A small hatch cover on a drone's back lies right over a compass, and this part, carried by the cover, must hold it shut without steel or magnets and let go when pulled by two fingers. It grips a tray 3 mm thick and 80 mm long; measured up from the tray's underside, a receiver 50 mm across on the tray's middle reaches 18 mm, the cover's inner pad is at 33 mm and its outer skin at about 39 mm over the tray's rear edge. The drone flies at up to 20 m/s in damp air, and 200 are needed a year.

With steel barred, the simplest spring is the part itself. Sintered PA12 bends well and needs no tool at 200 a year.

A 4 mm bridge is glued under the cover's pad, 11 mm clear of the receiver. From its ends two legs, 14 mm wide and 3 mm thick, reach down past the tray's edges with 0.1 mm of play. Barbs of 0.8 mm catch 0.7 mm under the tray.

Each leg is about 30 mm long, so opening it by 0.7 mm takes 3 × 1,700 × 31.5 × 0.7 / 30³ = 4 N. The barbs' upper faces lean 35 degrees from the direction of pull, so a straight pull spreads the legs: some 3 N each, or 6 N for both when the air lifts the cover evenly, before friction. The grip stands over the rear leg, so two fingers free that one first, and the front one as the cover comes up. Slopes below the barbs let the clip snap on.

The rear end carries on up through the cover as a grip, 8 mm above the skin. Round hollows on both sides narrow it to 2 mm for the fingertips.

The model, in build123d:

```python
"""Cover clip. Holds the cover over the compass without steel or magnets: two legs snap round the receiver's tray, and a pull on the grip frees them. y runs aft and z up; the tray's underside is at z = 100, its edges at y = 520 and 600."""

import math
from build123d import *

GLUE = 0.1  # free play beside and below the tray
RECEIVER_TRAY = [(57, 520), (50, 600)]
RECEIVER_Z = 100
CLIP_W, CLIP_Z, CLIP_GRIP = 14, 133, (4, 147)  # the grip's thickness and top
CLIP_T, CLIP_BRIDGE, CLIP_RAMP, BARB = 3, 4, 35, 0.8
CUT = Mode.SUBTRACT


def about(middle, size):
    return middle - size / 2, middle + size / 2


def wider(span, by):
    return span[0] - by, span[1] + by


def block(x, y, z, mode=Mode.ADD, r=0, along="z", draft=0):
    """A pad or pocket. Each size is (from, to) or a centred width; it is extruded along one axis, with corners of radius r."""
    x, y, z = (v if isinstance(v, tuple) else about(0, v) for v in (x, y, z))
    plane, u, v, w = {"x": (Plane.YZ, y, z, x), "y": (Plane.ZX, z, x, y), "z": (Plane.XY, x, y, z)}[along]
    with BuildSketch(plane.offset(w[0])) as outline:
        with Locations((sum(u) / 2, sum(v) / 2)):
            size = abs(u[1] - u[0]), abs(v[1] - v[0])
            RectangleRounded(*size, r) if r else Rectangle(*size)
    extrude(outline.sketch, w[1] - w[0], taper=draft, mode=mode)


def prism(corners, span, plane=Plane.XY, mode=Mode.ADD, r=0, draft=0):
    """A polygon with corners of radius r, extruded over span along the plane's normal."""
    with BuildSketch(plane.offset(span[0])) as outline:
        Polygon(*corners, align=None)
        if r:
            fillet(outline.vertices(), r)
    way = plane.z_dir * math.copysign(1, span[1] - span[0])
    extrude(outline.sketch, abs(span[1] - span[0]), dir=way, taper=draft, mode=mode)


def rounds(places, d, span, mode=Mode.ADD, along="z"):
    """Round bosses or holes. Places are (x, y) along z, (y, z) along x and (x, z) along y."""
    plane, way = {"x": (Plane.YZ, 1), "y": (Plane.XZ, -1), "z": (Plane.XY, 1)}[along]
    with BuildSketch(plane.offset(way * span[0])) as circles:
        with Locations(*places):
            Circle(d / 2)
    extrude(circles.sketch, way * (span[1] - span[0]), mode=mode)


CLIP_Y = wider((RECEIVER_TRAY[0][1], RECEIVER_TRAY[1][1]), CLIP_T + GLUE)
GRIP_Y = (CLIP_Y[1] - CLIP_GRIP[0], CLIP_Y[1])

top, under = CLIP_GRIP[1], RECEIVER_Z - GLUE
crest = under - BARB / math.tan(math.radians(CLIP_RAMP))
with BuildPart() as clip:
    block(CLIP_W, CLIP_Y, (CLIP_Z - CLIP_BRIDGE, CLIP_Z))
    for y, inward in zip(CLIP_Y, (1, -1)):
        leg = [(0, CLIP_Z), (0, crest - 4.5), (CLIP_T - 1, crest - 4.5), (CLIP_T + BARB, crest - 0.5), (CLIP_T + BARB, crest), (CLIP_T, under), (CLIP_T, CLIP_Z)]
        prism([(y + inward * along, z) for along, z in leg], about(0, CLIP_W), Plane.YZ)
    block(CLIP_W, GRIP_Y, (CLIP_Z - CLIP_T, top), r=1, along="x")
    rounds([(y, top - 4.5) for y in wider(GRIP_Y, 3)], 8, about(0, CLIP_W), CUT, "x")

result = clip.part
```
